- Guards a motor's belt pulley and stops a sliding print head at the end of its travel.
- Datum: motor axis on the mounting plate's front face; x toward the beam, y up, z forward.
- Pulley: 16 mm across, up to z = 17.5; the shaft ends at z = 21.
- Belt: 6 mm wide, centred on z = 13, leaving toward +x with strands at y = ±6.4.
- Beam: begins at x = 30; front face at z = 23.
- Head: the edge of a plate lying between z = 26 and 29 must stop at x = 33, near y = 0. The head's sheet cover, in front of that plate from z = 29.4, then reaches x = 31.
- Mounting plate: 3.4 mm holes at (−25.5, 2) and (14, −36), reached from behind.
- Room: another housing starts at y = 24.
- Stop load: 86 N.
- 300 a year.

The guard is an open-backed shell with 2.4 mm walls, thinning to 2 mm under the wide upper bevel beside the beam, 29 mm deep, so its roof clears the shaft's end by more than 5 mm. Most of its front edges are bevelled. It reaches down to y = −52 to take in the lower screw, and up to y = 22, below the next housing.

A window 18 mm high faces the beam and clears each strand's back by about 2 mm. The wall there ends 0.5 mm short of the beam.

In front of the beam an 18 mm high lip runs on to x = 33 and meets the head's plate edge over 3 mm. The head's cover passes 2 mm over the lip with a gap of 0.4 mm, so the guard can't be made deeper there. The 86 N pushes it nearly in line with the shell's roof, so the lip works mainly in compression.

Two 8 mm posts inside have 2.3 mm pilot holes for thread-forming screws from behind, which keeps the front clean. Powder printing makes shell, posts and lip together without a tool.

The part in CadQuery (millimetres):

```python
"""Pulley cover. About the X motor's axis, z forward from the mounting plate's front face. Its lip is the head's left stop."""

import cadquery as cq

PILOT = 2.3  # for 2.9 thread-forming screws
X_RANGE = (-4, 517)
BEAM_HALF = 325
X_MOTOR_X, COVER_SCREWS = -355, ((-25.5, 2), (14, -36))
HEAD_X = -257
HEAD_PLATE_HALF = 61


def faceted(outline, crown, straight, deep):
    """A prism along z whose last part is bevelled from outline to crown."""
    body = cq.Workplane("XY").polyline(outline).close().extrude(straight)
    bevel = (
        cq.Workplane("XY", origin=(0, 0, straight))
        .polyline(outline)
        .close()
        .workplane(offset=deep - straight)
        .polyline(crown)
        .close()
        .loft(ruled=True)
    )
    return body.union(bevel)


end, lip, straight, deep, wall = -BEAM_HALF - X_MOTOR_X - 0.5, HEAD_X - HEAD_PLATE_HALF + X_RANGE[0] - X_MOTOR_X, 22, 29, 2.4
outline = [(-32, 1), (-25, -18), (12, -52), (22, -52), (end, -45), (end, 22), (-19, 22)]
crown = [(-29, 1), (-23, -16), (13, -49), (21, -49), (end, -43), (end, 9), (-18, 20)]

cover = faceted(outline, crown, straight, deep).union(
    cq.Workplane("XY", origin=(end, 0, deep - 5.7)).box(lip - end, 18, 5.7, centered=(False, True, False))
)

posts = cq.Workplane("XY").pushPoints(COVER_SCREWS).circle(8 / 2).extrude(deep)
for corners, room in ((outline, straight - 1), (crown, deep - wall)):
    cavity = cq.Workplane("XY").polyline(corners).close().offset2D(-wall, "intersection").extrude(room)
    cover = cover.cut(cavity.cut(posts))

cover = cover.cut(cq.Workplane("XY").box(end, 18, 19, centered=(False, True, False)))
cover = cover.cut(cq.Workplane("XY").pushPoints(COVER_SCREWS).circle(PILOT / 2).extrude(9))

result = cover
```
